If the control fails, this part stops a robot's turret just beyond ±170° of swivel. It sits radially in a 25 mm bore through the iron wall of the base, which runs from radius 145 to 175 mm, and it meets a lug on the turret that spans radius 108 to 140; a bought polyurethane sleeve, 20 mm bore, 24.8 mm outside and 18 mm long, cushions the contact, nothing may reach inside radius 120, and on the wall's outer face there is room for 27 mm round the axis. The drive can push with 900 N m and a full-speed crash brings about 600 J, after which the part may be scrap but must come out from outside without lifting the turret; 400 a year.

Steady pushing must leave the pin sound, while a crash may spoil it. The sleeve's tip touches first, at radius 126, so the force is 900 / 0.126 = 7.1 kN with a 19 mm lever to the wall. On the 20 mm nose that is 136 N m / 785 mm³ = 173 MPa, well inside what tempered 42CrMo4 bears. A 600 J crash can bend the pin, and I accept that.

It is turned from tempered bar and blackened. The body is 44.97 mm, a sliding fit in a bore of 45 mm, and fills the wall's full 30 mm. The nose is 20 mm long and takes the sleeve, which is no thicker than the body and so goes in and out through the same bore. A 0.6 mm radius eases the step between them.

A 70 mm flange, 6 mm thick, stops the pin at the outer face. Two M5 screws hold it, side by side and 60 mm apart, and taking them out frees the pin, straight or bent. At a yield of 650 MPa the nose gives way at 1333 mm³ × 650 MPa = 867 N m, so 600 J bend it by 600 / 867 = 0.69 rad, or 40°, and carry its tip 13 mm aside. A 25 mm bore leaves 2.5 mm there and would jam the pin, so the bore and the body are 45 mm: the bent nose reaches 20 sin 40° + 10 cos 40° = 20.5 mm from the axis, its sleeve reaches 19 sin 40° + 12.4 cos 40° = 21.7 mm, and both pass within the bore's 22.5 mm. Flats 52 mm apart, above and below, keep the flange within the 27 mm that it has there. I ask the base's designer to open the bore from 25 to 45 mm, to set the two M5 threads 60 mm apart, and to let the wall's outer face reach 36 mm to either side of the axis, where 48 mm are free, and 27 mm below it. Whether the nose bends that far without breaking is to be tested.

The part in FreeCAD (millimetres):

```python
"""Swivel stop. It is built upright: z is the radius from the turret's swivel axis, and the nose points down, toward that axis."""

import math
import FreeCAD as App
import Part
from FreeCAD import Vector

SLIP = 0.03  # off a spigot or shaft that slides into its seat
CLEARANCE = 5.5  # hole for an M5 screw
CHAMFER = 0.4  # on every square outside edge

DRUM_BORE = 290
J1_STOP = 45  # lets the nose and its sleeve out after a crash has bent them by 40 degrees
J1_STOP_NOSE = 20
J1_STOP_TIP = 125
J1_STOP_FACE = 175
J1_STOP_FLANGE = 6
ROOT = 0.6  # radius at the shoulders of tempered pieces

nose = J1_STOP_NOSE / 2
shoulder = DRUM_BORE / 2
spigot = (J1_STOP - SLIP) / 2
rim = 35
top = J1_STOP_FACE + J1_STOP_FLANGE

# half section, from the root radius round to the nose
root = Part.Arc(
    Vector(nose, 0, shoulder - ROOT),
    Vector(nose + ROOT * (1 - math.sqrt(0.5)), 0, shoulder - ROOT * (1 - math.sqrt(0.5))),
    Vector(nose + ROOT, 0, shoulder),
).toShape()
outline = Part.makePolygon([
    Vector(nose + ROOT, 0, shoulder),
    Vector(spigot - CHAMFER, 0, shoulder),
    Vector(spigot, 0, shoulder + CHAMFER),
    Vector(spigot, 0, J1_STOP_FACE),
    Vector(rim - CHAMFER, 0, J1_STOP_FACE),
    Vector(rim, 0, J1_STOP_FACE + CHAMFER),
    Vector(rim, 0, top - CHAMFER),
    Vector(rim - CHAMFER, 0, top),
    Vector(0, 0, top),
    Vector(0, 0, J1_STOP_TIP),
    Vector(nose - CHAMFER, 0, J1_STOP_TIP),
    Vector(nose, 0, J1_STOP_TIP + CHAMFER),
    Vector(nose, 0, shoulder - ROOT),
])
profile = Part.Face(Part.Wire([root] + outline.Edges))
stop = profile.revolve(Vector(0, 0, 0), Vector(0, 0, 1), 360)

# screw holes
cuts = [
    Part.makeCylinder(CLEARANCE / 2, J1_STOP_FLANGE + 2, Vector(0, y, J1_STOP_FACE - 1))
    for y in (30, -30)
]
# flats 52 apart, above and below: x stands upright in the base
cuts += [
    Part.makeBox(24, 70, J1_STOP_FLANGE + 2, Vector(x - 12, -35, J1_STOP_FACE - 1))
    for x in (-38, 38)
]

result = stop.cut(cuts)
Part.show(result)
```
